- Long link of a robot arm, wrist to elbow. 4 a year; three-axis mills only.
- Datum: wrist flange face z = 0, axis along z; elbow flange face z = 535 mm.
- Wrist: a Ø101 drive slides in; spigot Ø105 × 2. Elbow: seat Ø105 × 2.5.
- Both joints: eight M4 on Ø120, first at 22.5°; three Ø4 pins at radius 61: wrist 45°, 180°, 315°; elbow 0°, 135°, 225°. Screws enter from the boom at the wrist, from the housing at the elbow.
- The drive's plugs, at z = 150 to 170, are reached by hand from +y. A thin, unloaded cover closes that side. A push button in it, at x = 0, z = 222, reaches in to y = 6: body Ø16, nut Ø22.
- Brackets up to 46 mm wide sit on −y. M3 at x = 0: z = 190, 236, 252, 345, 370, 405, 465; x = ±8: 162, 222, 318; x = ±21: 190, 284. M5 at x = ±16, z = 370.
- Small brackets and markers sit on pads on +x and −x, each with eight blind M3: y = ±5.5, z = 13, 23, 37, 47.
- Torsion 510 N·m.

Torsion decides the section. A tube that stays closed under its cover sees about 510,000 / (2 × 6,600 × 3.5) = 11 MPa in a 3.5 mm wall, away from openings. The plugs are reached through one Ø50 hole at z = 210, with a thickened rim. It also clears the push button's nut, by 2 mm. The stress there is higher and still to be tested.

Three-axis mills cannot hollow such a shape, so it is sand cast in A356, then machined on flanges, drive bore, pads and cover ledges. The Ø101 drive gets a Ø103 bore, which with the wall makes the body Ø110.

The wrist flange has clearance holes. The elbow flange is 8 mm thick, since the M4 threads are in it, and carries the spigot.

On −y a flat 49 mm from the axis is 50 mm wide, enough for the brackets. Its 17 M3 and two M5 threads go through the wall. On +y the body steps in by a wall's depth, so the cover lies flush on two ledges.

CAD program (build123d, mm):

```python
"""Drilled boom."""

import functools
import math
from build123d import *

def polar(radius, angle):
    return radius * math.cos(math.radians(angle)), radius * math.sin(math.radians(angle))


def bolt_circle(diameter, count, first=0.0):
    return [polar(diameter / 2, first + 360 * k / count) for k in range(count)]


PITCH = {3: 0.5, 4: 0.7, 5: 0.8, 6: 1.0, 8: 1.25, 10: 1.5}
CORE = {3: 2.5, 4: 3.3, 5: 4.2, 6: 5.0, 8: 6.8, 10: 8.5}
CLEAR = {3: 3.4, 4: 4.5, 5: 5.5, 6: 6.6, 8: 9.0}
RUN_OUT = 3  # pitches of core hole below a blind thread
PLAY = 0.06  # off the diameter of a spigot or a bonded seat
LEAD = 0.5  # lead-in chamfer
FLANGE_R, FLANGE_T, ROOT_R, CAST_EDGE_R = 66, 5, 2, 1
FLANGE_PCD = 120
FLANGE_DRAFT, SEAT_CUTTER, SEAT_CUTTER_PCD = 1, (28, 3), 140.4  # a cast flange's back slopes, and is cut flat under each screw
FLANGE_HOLES = bolt_circle(FLANGE_PCD, 8, 22.5)
SEAT_R, SEAT_DEPTH, SPIGOT_H = 52.5, 2.5, 2
SPIGOT_R = SEAT_R - PLAY / 2
FLANGE_PIN_D = 4
FLANGE_PINS = [polar(61, angle) for angle in (45, 180, 315)]
JACKING_HOLES = [polar(FLANGE_PCD / 2, angle) for angle in (56, 124, 236, 304)]
BARREL_R = 55
WALL = 3.5
RIM_R = 48
PAD_R, PAD_W, PAD_END = 58.5, 20, 58
PAD_THREAD = 4.5  # blind, so that neither dust nor a long screw gets at the drive
PAD_HOLES = [(across, along) for across in (-5.5, 5.5) for along in (13, 23, 37, 47)]
BOOM_PADS = (0, 180)
BOOM_L, BOOM_FLANGE_T = 535, 8
BOOM_FLAT, BOOM_FLAT_Z = 49, (141, 147, 506, 512)
COVER_FLAT, COVER_FLAT_Z = 33, (152, 175, 480, 512)
COVER_Z = (72, 520)
COVER_WALL = 2
COVER_SPLIT_Z = 328  # the cover is longer than the printer's room, and comes in two lengths
COVER_SCREWS = [(x, 86 + 44 * k) for x in (-51, 51) for k in range(10)]
COVER_BOSS_R = 5
COVER_THREAD = 6
PANEL_SCREWS, PANEL_BOSS_R = [(x, COVER_SPLIT_Z + z) for x in (-12, 12) for z in (-20, 20)], 4  # through the cover's flat
LEDGE_X, LEDGE_CORNER_R = 46.2, 5  # the milled ledges on which the cover sits
HAND_HOLE_D, HAND_HOLE_Z, HAND_RIM_R, HAND_RIM_T = 50, 210, 34, 3  # for the drive board's plugs
FLAT_HOLES = [(x, z) for row, stations in (((0,), (190, 236, 252, 345, 370, 405, 465)), ((-8, 8), (162, 222, 318)), ((-21, 21), (190, 284))) for z in stations for x in row]
FLAT_LARGE_HOLES = [(-16, 370), (16, 370)]
ON_BASE = (Align.CENTER, Align.CENTER, Align.MIN)
BOOM_END = Plane((0, 0, BOOM_L), x_dir=(-1, 0, 0), z_dir=(0, 0, 1))


def side(angle):
    """The plane through the z axis that faces outward at that angle; its y runs along z."""
    return Plane((0, 0, 0), x_dir=(*polar(1, angle + 90), 0), z_dir=(*polar(1, angle), 0))


def chamfered(corners):
    """An outline in which each corner (a, b, chamfer) is broken."""
    points = []
    for before, corner, after in zip(corners[-1:] + corners[:-1], corners, corners[1:] + corners[:1]):
        if len(corner) == 2:
            points.append(corner)
            continue
        for other in (before, after):
            share = corner[2] / math.dist(corner[:2], other[:2])
            points.append(tuple(c + (o - c) * share for c, o in zip(corner[:2], other)))
    return points


def outline(corners, plane=Plane.XY, radius=0):
    with BuildSketch(plane) as sketch:
        Polygon(*chamfered(corners), align=None)
        if radius:
            fillet(sketch.vertices(), radius)
    return sketch.sketch


def turned(corners, mode=Mode.ADD):
    """Revolves a half section of (radius, z) corners."""
    revolve(outline(corners, Plane.XZ), Axis.Z, mode=mode)


def rods(places, diameter, start, end, plane=Plane.XY, mode=Mode.ADD):
    with Locations(*[plane.location * Pos(x, y, min(start, end)) for x, y in places]):
        Cylinder(diameter / 2, abs(end - start), align=ON_BASE, mode=mode)


def holes(places, diameter, start, end, plane=Plane.XY):
    rods(places, diameter, start, end, plane, Mode.SUBTRACT)


def blind_threads(places, size, mouth, end, plane=Plane.XY):
    holes(places, size, mouth, end, plane)
    holes(places, CORE[size], end, end + math.copysign(RUN_OUT * PITCH[size], end - mouth), plane)


def break_rim(radius, plane=Plane.XY, size=LEAD, arc=360):
    """Chamfers the round rim of a face; the piece lies toward the plane's +z, and the arc's middle on its +x."""
    corner = outline([(radius - size - 1, -1), (radius + 1, -1), (radius + 1, size + 1)], Plane.XZ)
    revolve(plane.location * Rot(0, 0, -arc / 2) * corner, Axis(plane.origin, plane.z_dir), arc, mode=Mode.SUBTRACT)


def flange_seat(plane=Plane.XY):
    """The 105 H7 seat for a spigot, with its lead-in."""
    holes([(0, 0)], 2 * SEAT_R, 0, SEAT_DEPTH, plane)
    with Locations(plane):
        Cone(SEAT_R + LEAD, SEAT_R, LEAD, align=ON_BASE, mode=Mode.SUBTRACT)


def flange_holes(thickness, plane=Plane.XY):
    holes(FLANGE_HOLES, CLEAR[4], 0, thickness, plane)
    holes(FLANGE_PINS, FLANGE_PIN_D, 0, thickness, plane)
    holes(JACKING_HOLES, 3, 0, thickness, plane)


def cast_flange(plane=Plane.XY, thickness=FLANGE_T, neck=BARREL_R):
    root = thickness + FLANGE_DRAFT
    with BuildPart(mode=Mode.PRIVATE) as flange:
        with BuildSketch(Plane.XZ) as half:
            Polygon((0, 0), (FLANGE_R, 0), (FLANGE_R, thickness + 0.1), (neck, root), (neck - 0.2, root + 2 * ROOT_R), (0, root + 2 * ROOT_R), align=None)
            fillet(half.vertices().sort_by_distance((neck, root))[0], ROOT_R)
            fillet(half.vertices().sort_by_distance((FLANGE_R, thickness))[0], CAST_EDGE_R)
        revolve(axis=Axis.Z)
    add(plane.location * flange.part)


def screw_seats(plane=Plane.XY):
    holes(bolt_circle(SEAT_CUTTER_PCD, len(FLANGE_HOLES), 22.5), SEAT_CUTTER[0], FLANGE_T, FLANGE_T + SEAT_CUTTER[1], plane)


def finish_cast_flange(plane=Plane.XY):
    flange_seat(plane)
    break_rim(FLANGE_R, plane)
    flange_holes(FLANGE_T + FLANGE_DRAFT, plane)
    screw_seats(plane)


def pads(angles):
    """Raised pads for brackets and markers, with draft."""
    for angle in angles:
        foot, top = [outline([(-w, 1), (w, 1), (w, end), (-w, end)], side(angle).offset(r))
                     for r, w, end in ((BARREL_R - 2, PAD_W / 2 + 0.5, PAD_END + 2), (PAD_R, PAD_W / 2, PAD_END))]
        loft([foot, top])


def boom_tube(inset):
    """The boom's round body with its two flats, so far inside the skin."""
    with BuildPart() as part:
        Cylinder(BARREL_R - inset, BOOM_L + SPIGOT_H * bool(inset), align=ON_BASE, rotation=(0, 0, -90))
        for way, flat, (a, b, c, d) in ((-1, BOOM_FLAT, BOOM_FLAT_Z), (1, COVER_FLAT, COVER_FLAT_Z)):
            top, floor, shift = way * (BARREL_R + 0.5 - inset), way * (flat - inset), inset / 3
            extrude(outline([(top, a - shift), (floor, b - shift), (floor, c + shift), (top, d + shift)], Plane.YZ), BARREL_R, both=True, mode=Mode.SUBTRACT)
    return part.part


@functools.cache
def boom_skin():
    with BuildPart() as part:
        add(boom_tube(0))
        cast_flange()
        cast_flange(BOOM_END.reverse(), BOOM_FLANGE_T)
        end = BOOM_L + SPIGOT_H
        turned([(0, BOOM_L), (SPIGOT_R, BOOM_L), (SPIGOT_R, end, LEAD), (0, end)])
        pads(BOOM_PADS)
    return part.part


def cover_space(start, end, mode=Mode.ADD):
    with Locations((0, 0, start)):
        Box(2 * FLANGE_R, FLANGE_R, end - start, align=(Align.CENTER, Align.MIN, Align.MIN), mode=mode)


def boom_back(inset, half_width):
    """The boom's body above the ledges, so far inside the skin, between two sides with draft."""
    with BuildPart() as part:
        add(boom_tube(inset))
        flank = [(BARREL_R, -2 * WALL), (half_width + 1.5, -WALL), (half_width, 0), (half_width - 1.5, BARREL_R)]
        extrude(outline(flank + [(-x, y) for x, y in flank[::-1]]), BOOM_L, mode=Mode.INTERSECT)
    return part.part


@functools.cache
def boom_room():
    start, end = COVER_Z[0] - WALL, COVER_Z[1] + WALL
    with BuildPart() as back_wall:
        turned([(0, start), (RIM_R - 1, start), (BARREL_R, start - 8), (BARREL_R, end + 8), (RIM_R - 1, end), (0, end)])
        split(bisect_by=Plane.XZ.offset(2 * WALL), keep=Keep.BOTTOM)
        add(boom_back(2 * WALL, LEDGE_X - WALL), mode=Mode.SUBTRACT)
    with BuildPart() as part:
        add(boom_tube(WALL))
        turned([(RIM_R, BOOM_L - 4), (BARREL_R, BOOM_L - 18), (BARREL_R, BOOM_L + SPIGOT_H), (RIM_R, BOOM_L + SPIGOT_H)], Mode.SUBTRACT)
        add(back_wall.part, mode=Mode.SUBTRACT)
        with Locations(Pos(0, COVER_FLAT - 2 * WALL - HAND_RIM_T, HAND_HOLE_Z) * Rot(-90, 0, 0)):
            Cone(HAND_RIM_R, HAND_RIM_R + 2 * HAND_RIM_T, HAND_RIM_T + 1, align=ON_BASE, mode=Mode.SUBTRACT)
        with Locations(*[Pos(x, 0, z) * Rot(90, 0, 0) for x, z in COVER_SCREWS]):  # bosses for the cover's screws
            Cone(COVER_BOSS_R, COVER_BOSS_R + 1, 30, align=ON_BASE, mode=Mode.SUBTRACT)
    return part.part


def cover_recess():
    """What the boom gives up to its cover: a wall's depth, less four bosses under the flat, and two ledges."""
    with BuildPart() as part:
        cover_space(*COVER_Z)
        add(boom_tube(WALL), mode=Mode.SUBTRACT)
        holes(PANEL_SCREWS, 2 * PANEL_BOSS_R, 0, COVER_WALL - COVER_FLAT, Plane.XZ)
        with BuildSketch(Plane.XZ):
            with Locations(*[(x, sum(COVER_Z) / 2) for x in (-FLANGE_R, FLANGE_R)]):
                RectangleRounded(2 * (FLANGE_R - LEDGE_X), COVER_Z[1] - COVER_Z[0], LEDGE_CORNER_R)
        extrude(amount=-FLANGE_R)
    return part.part


@functools.cache
def plain_boom():
    # Sand cast, then machined
    with BuildPart() as part:
        add(boom_skin())
        add(cover_recess(), mode=Mode.SUBTRACT)
        add(boom_room(), mode=Mode.SUBTRACT)
        holes([(0, HAND_HOLE_Z)], HAND_HOLE_D, 0, -COVER_FLAT, Plane.XZ)
        finish_cast_flange()
        break_rim(FLANGE_R, BOOM_END.reverse())
        holes(FLANGE_HOLES, 4, -BOOM_FLANGE_T - FLANGE_DRAFT, 0, BOOM_END)
        holes(FLANGE_PINS, FLANGE_PIN_D, -BOOM_FLANGE_T - FLANGE_DRAFT, 0, BOOM_END)
        for angle in BOOM_PADS:
            blind_threads(PAD_HOLES, 3, PAD_R, PAD_R - PAD_THREAD, side(angle))
        blind_threads(COVER_SCREWS, 3, 0, COVER_THREAD, Plane.XZ)
        holes(PANEL_SCREWS, 3, 2 * WALL - COVER_FLAT, -COVER_FLAT, Plane.XZ)
    return part.part


with BuildPart() as part:
    add(plain_boom())
    holes(FLAT_HOLES, 3, BOOM_FLAT - WALL, BOOM_FLAT, Plane.XZ)
    holes(FLAT_LARGE_HOLES, 5, BOOM_FLAT - WALL, BOOM_FLAT, Plane.XZ)

result = part.part
```
